Job: carry one suspension pivot of a towing robot between two frame tubes. Two per robot, 24 a year.

Both tubes are 31.75 mm square stainless and parallel, with tops and undersides level. Their facing sides are 154.5 mm apart. A pivot pad, 74 mm along your part and 86 mm across it, is welded under it with its centre 69 mm from the inner tube; the pad's top must lie level with the tubes' undersides.

The worst load is 1.6 kN straight up through the pad, with the full payload on one front corner of the deck. All seams are closed against wash water, the ends included.

With 1.6 kN acting 69 mm from one end of a 154.5 mm span, the bending moment is about 61 N m, taken as a simple beam. A 31.75 mm square tube with 1.9 mm wall sees about 30 MPa from that, far below 304's yield of about 205 MPa. The same height as the neighbouring tubes puts its underside level with theirs, so the pad seats without packing.

It is sawn square at both ends to 154.5 mm and butts on the sides of the two tubes. No mitre is needed. Its upper and lower walls meet the tubes' 3 mm corner radii, which leaves a groove there, 0.2 mm wide at the wall's inner face and 3 mm at its outer; the weld must fill it with filler rod to close the seam. The model still has bare square ends and lacks this weld.

Because both ends are welded shut, the air inside needs a way out while the last seam is made. A 3 mm vent is drilled at mid-length. The beam is fitted with that wall upright, since the pad covers the middle of the underside. Left open, the vent would let wash water in and, at mid-height, keep about 12 mm of it standing inside. So it is welded shut once all the seams, the pad's included, have cooled, and before the frame is pickled, so that no acid gets in either.

The part in CadQuery (millimetres):

```python
"""Pivot beam."""

import cadquery as cq

SKIN = 1.52
STRIP = 3.04
TUBE, TUBE_WALL, TUBE_R = 31.75, 1.9, 3
VENT = 3  # welded shut once all the seams have cooled, before pickling
LOW_W = 775
SKIRT_FLANGE = 0.8
SKIRT_SHIM = STRIP
RING_W = LOW_W - 2 * (SKIN + SKIRT_SHIM + SKIRT_FLANGE) - TUBE  # on the tubes' middle lines
RAIL_X = 180

length = RING_W / 2 - RAIL_X - TUBE

bore = (
    cq.Workplane("XY")
    .box(length, TUBE - 2 * TUBE_WALL, TUBE - 2 * TUBE_WALL)
    .edges("|X")
    .fillet(TUBE_R - TUBE_WALL)
)
vent = (
    cq.Workplane("XY", origin=(0, 0, -TUBE / 2))
    .circle(VENT / 2)
    .extrude(2 * TUBE_WALL, both=True)
)

result = (
    cq.Workplane("XY")
    .box(length, TUBE, TUBE)
    .edges("|X")
    .fillet(TUBE_R)
    .cut(bore)
    .cut(vent)
)
```
